A motor without a frame of its own needs a shell that holds its stator, its shaft's rear bearing and its brake inside a robot joint. Heights count rearward from the shoulder in the joint's housing against which the shell is clamped; behind that shoulder the bore is 93 mm, in front of it 110 mm. In front, a bearing plate meets the shell at −4 with an 85.05 mm spigot 7.5 mm long; twelve M4 screws on a 102 mm circle clamp both. On that circle, midway between screws, a 3 mm dowel enters housing and plate, and a quarter turn to each side of it an M2 screw comes through the plate. The stator is 85 mm across, its iron runs from 4 to 26 mm and its winding to 30.5 mm, and three thick leads leave at its edge; the rotor runs 0.5 mm inside it. The 30 × 42 × 7 bearing stands at 32 to 39 mm and must be free to slide against a 1 mm spring washer. At 42 mm a 72 mm brake is screwed on at three points of a 64 mm circle, and three M3 standoffs stand on an 84 mm circle. Motor and brake each react about 2.5 N m. Annual need is 2,400, three an arm.

The rotor runs 0.5 mm from the stator, so the front bore and the rear bearing seat have to be true to each other. I turn both in one chucking from 6061-T6, coaxial within 0.02 mm. Aluminium also carries the stator's heat to the housing.

The bore is 85.06 mm. That leaves 0.03 mm round the stator for glue, and the same bore slips over the bearing plate's spigot. The wall outside it is about 3.5 mm, which makes the shell 92 mm across with 0.5 mm of room in the housing.

A 4 mm flange is clamped with the plate. It carries a press-fit dowel that sets the angle, and two M2 threads that keep the motor shut until it is installed.

The end wall is 10 mm thick. It holds the bearing, 1 mm of room for the washer, a 2 mm lip behind that, and the threads for brake and standoffs. A milled slot 11 mm wide lets the leads out past the brake.

CAD program (build123d, mm):

```python
"""Large motor casing. z points rearward; the housing's shoulder, from which the brief counts, is at z = -25."""

import math
from dataclasses import dataclass
from build123d import *

SEAM = 9
SPIGOT_STOP = 4
BAND_THICK = 1.5
SKIRT_WALL = 4
SPIGOT_WALL = 6.5
DOWEL = 3
TIGHT = 0.005
BOND = 0.03
LEAD_IN = 0.5
WIDE_PLAY = 0.06
SLANT = 26
GEAR_BACK = -33
FLANGE = 4
SEAT = GEAR_BACK + 2 * FLANGE
BEARING_WIDTH = 7
BEARING_SECTION = 6
TUBE_BEARING_WIDTH = 4
PRELOAD_GAP = 1
CAM_RECESS = 3
CAM_WEB = 2.5
BRAKE_HEIGHT = 14
NUT = 2.5
ENCODER_GAP = 0.5
READER = 3.5
CARRIER = 3
BOARD_LIFT = 4
PILLAR = 28
PILLAR_START = 60
PITCH = {2: 0.4, 2.5: 0.45, 3: 0.5, 4: 0.7, 6: 1, 8: 1, 10: 0.5, 17: 1}  # from M8 on, the fine threads of panel fittings and lock nuts
CLEAR = {2: 2.4, 2.5: 2.9, 3: 3.4, 4: 4.5, 6: 6.6, 8: 9}


@dataclass(eq=False)
class Size:
    """One of the two sizes of joint. Round sizes are radii; z is the joint's axis and x its port's."""

    name: str
    belly: float  # the barrel at its widest
    rim: float  # the barrel and the port at their seams
    nose: float  # from the port's axis to the output end
    port: float  # from the joint's axis to the port's shoulder
    top: float  # the cap's face
    parting: float  # the slanted rim, on the axis
    reach: float  # half the height of the port's blend
    dish: float
    wall: float
    seam_screws: int
    gear: float  # the reducer's outer ring
    gear_bolts: float
    spline: float  # its circular spline
    spline_bolts: float
    spline_proud: float
    teeth: float  # its pitch circle
    bolt: float
    bolts: int
    cam_screw: float
    o_ring: float
    shaft: float
    shaft_bore: float
    stator: float
    rotor: float
    stack: float
    stator_front: float
    casing: float
    lead_notch: float  # width
    brake: float
    brake_bolts: float
    pillars: float
    tube: float
    tube_journal: float
    tube_bore: float
    tube_bearing: float
    clip: float  # the shaft's snap ring: thickness, width, and the depth of its groove
    clip_width: float
    clip_groove: float
    nut: float  # across its flats
    output_track: float
    motor_track: float
    board: float
    board_flat: float
    board_hole: float
    tube_socket: float  # the mouth of the socket for the bus that comes through the tube
    motor_socket: float
    pegs: tuple  # holes for the sockets' pegs: x, y, diameter
    bridges: tuple  # the middle of each half bridge: x, y, angle
    pad: tuple  # the thermal pad under it: length, width
    tie: float
    bundle: float  # of the bus
    plate_flat: float
    posts: float  # the circle of the cap's screws, and of the board's
    low_lug: float

    def __post_init__(self):
        self.skirt = self.rim - BAND_THICK
        self.spigot = self.skirt - SKIRT_WALL
        self.throat = self.spigot - SPIGOT_WALL
        self.dowel = self.spigot - SPIGOT_WALL / 2
        self.seam = -self.nose - SEAM
        self.offset = self.port - self.seam
        self.flange_back = self.seam - SPIGOT_STOP
        self.flange_rim = 3 - self.nose
        self.gear_front = 8 - self.nose
        self.spline_front = self.gear_front - self.spline_proud
        self.cam_front = self.spline_front + 1
        self.shaft_front = self.cam_front + CAM_RECESS + CAM_WEB
        self.cam_bolts = (self.shaft + self.shaft_bore) / 2
        self.bearing = self.shaft + BEARING_SECTION
        self.retainer_bolts = self.bearing + 3
        self.pilot = self.spline + 0.5
        self.seal = self.shaft + 5
        self.tail = self.shaft - 0.5
        self.seat_bore = self.casing + 0.5
        self.stator_back = self.stator_front + self.stack
        self.lead = self.stator - 1.8
        self.rear_bearing = self.stator_back + 6
        self.casing_back = self.rear_bearing + BEARING_WIDTH + PRELOAD_GAP + 2
        self.brake_back = self.casing_back + BRAKE_HEIGHT
        self.shaft_back = self.brake_back + 6
        self.tube_seat = self.shaft_back - TUBE_BEARING_WIDTH - 1.5
        self.tracks = self.shaft_back + 4
        self.tube_back = self.tracks + NUT + 0.5
        self.reader = self.motor_track + 3
        self.carrier = self.tracks + ENCODER_GAP + READER
        self.board_at = self.carrier + CARRIER + BOARD_LIFT
        self.cap_seat = self.low_lug + PILLAR
        self.port_plane = Plane((self.port, 0, 0), x_dir=(0, 1, 0), z_dir=(1, 0, 0))
        self.rim_plane = Plane.XY.offset(self.parting).rotated((0, -SLANT, 0))


LARGE = Size(
    "Large", belly=60, rim=57, nose=65, port=71, top=78, parting=42, reach=63, dish=40, wall=4, seam_screws=24,
    gear=55, gear_bolts=51, spline=42.5, spline_bolts=38.5, spline_proud=10, teeth=32, bolt=4, bolts=12, cam_screw=2.5, o_ring=45.75,  # size 25 hat unit
    shaft=15, shaft_bore=10.5, stator=42.5, rotor=30, stack=22, stator_front=-21, casing=46, lead_notch=11, brake=36, brake_bolts=32, pillars=42,
    tube=9.5, tube_journal=8.5, tube_bore=7, tube_bearing=11.5, clip=1.5, clip_width=2.3, clip_groove=0.5, nut=20, output_track=19, motor_track=27,
    board=49, board_flat=35, board_hole=10, tube_socket=33, motor_socket=31, tie=14, bundle=1.9, plate_flat=41, posts=45, low_lug=27,
    pegs=tuple((x, y, 3) for x in (30.42, -37.58) for y in (-2.35, 2.35)), bridges=((-24.5, 16, 90), (0, 23.5, 0), (16.5, 16, 90)), pad=(18, 6),
)


def chamfered(corners):
    """Corners (radius, height); one with a third number is chamfered by that much."""
    points = []
    for k, (r, z, *cut) in enumerate(corners):
        if not cut:
            points.append((r, z))
            continue
        for other in (corners[k - 1], corners[(k + 1) % len(corners)]):
            share = cut[0] / math.dist((r, z), other[:2])
            points.append((r + (other[0] - r) * share, z + (other[1] - z) * share))
    return points


def section(corners, plane=Plane.XY):
    """The half section of a round piece about the plane's z axis."""
    with BuildSketch(Plane(plane.origin, x_dir=plane.x_dir, z_dir=-plane.y_dir)) as sketch:
        with BuildLine():
            Polyline(chamfered(corners), close=True)
        make_face()
    return sketch.sketch


def bolt_circle(radius, z, count, facing=1, start=0, plane=Plane.XY):
    """Places on a circle, with z out of the face: up (1) or down (-1)."""
    return [plane.location * Rot(0, 0, start + k * 360 / count) * Pos(radius, 0, z) * Rot(0 if facing > 0 else 180, 0, 0) for k in range(count)]


@dataclass
class Holes:
    places: list
    d: float
    depth: float
    tap: float = 0
    thread: float = 0
    sink: float = 0
    reamed: bool = False


def tapped(places, size, thread):
    return Holes(places, size - PITCH[size], thread + 2 * PITCH[size], size, thread)


def drill(*patterns):
    """Cuts holes in the piece that is being built; blind ones end in the drill's point."""
    for h in patterns:
        mouth, point = (h.tap or h.d) / 2, h.d / 2 * math.tan(math.radians(31))
        side = [(0, 1), (h.sink / 2 + 1, 1), (mouth, mouth - h.sink / 2)] if h.sink else [(0, 0.1), (mouth, 0.1)]
        if h.tap:
            side += [(mouth, -h.thread), (h.d / 2, -h.thread)]
        cutter = revolve(section([*side, (h.d / 2, -h.depth), (0, -h.depth - point)]), mode=Mode.PRIVATE)
        with Locations(*h.places):
            add(cutter, mode=Mode.SUBTRACT)


def between_bolts(j, z, count, facing, start):
    return bolt_circle(j.gear_bolts, z, count, facing, start + 180 / j.bolts)


def stack_dowel_places(j, z, facing=-1):
    """One pin, fast in the motor casing, clocks housing, casing, bearing plate and reducer."""
    return between_bolts(j, z, 1, facing, 180)


def gear_bolt_holes(j, z):
    return Holes(bolt_circle(j.gear_bolts, z, j.bolts, -1), CLEAR[j.bolt], FLANGE + 0.5)


def casing_flange_holes(j):
    front = SEAT - FLANGE
    return [gear_bolt_holes(j, front), tapped(between_bolts(j, front, 2, -1, 90), 2, FLANGE + 1), Holes(stack_dowel_places(j, front), DOWEL - 0.02, FLANGE + 1.5, reamed=True)]


def casing_outline(j):
    front, rim, bore, step = SEAT - FLANGE, j.gear - WIDE_PLAY, j.stator + BOND, j.stator - 2
    floor, lip = j.rear_bearing + BEARING_WIDTH + PRELOAD_GAP, j.bearing - 3
    return [(bore, front, LEAD_IN), (rim, front, 0.3), (rim, SEAT, LEAD_IN), (j.casing, SEAT), (j.casing, j.casing_back, LEAD_IN), (lip, j.casing_back), (lip, floor),
            (j.bearing + TIGHT, floor), (j.bearing + TIGHT, j.rear_bearing, LEAD_IN), (step, j.rear_bearing), (step, j.stator_back), (bore, j.stator_back)]


def casing_holes(j):
    return [tapped(bolt_circle(j.brake_bolts, j.casing_back, 3), 2.5, 6.5), tapped(bolt_circle(j.pillars, j.casing_back, 3, 1, PILLAR_START), 3, 7.5)]


L = LARGE
j = L

with BuildPart() as casing:
    revolve(section(casing_outline(j)))
    with BuildSketch(Plane.XY.offset(j.casing_back)):
        SlotCenterPoint((0, j.casing), (0, j.lead), j.lead_notch)
    extrude(amount=j.stator_back - LEAD_IN - j.casing_back, mode=Mode.SUBTRACT)
    drill(*casing_holes(j), *casing_flange_holes(j))

result = casing.part
```
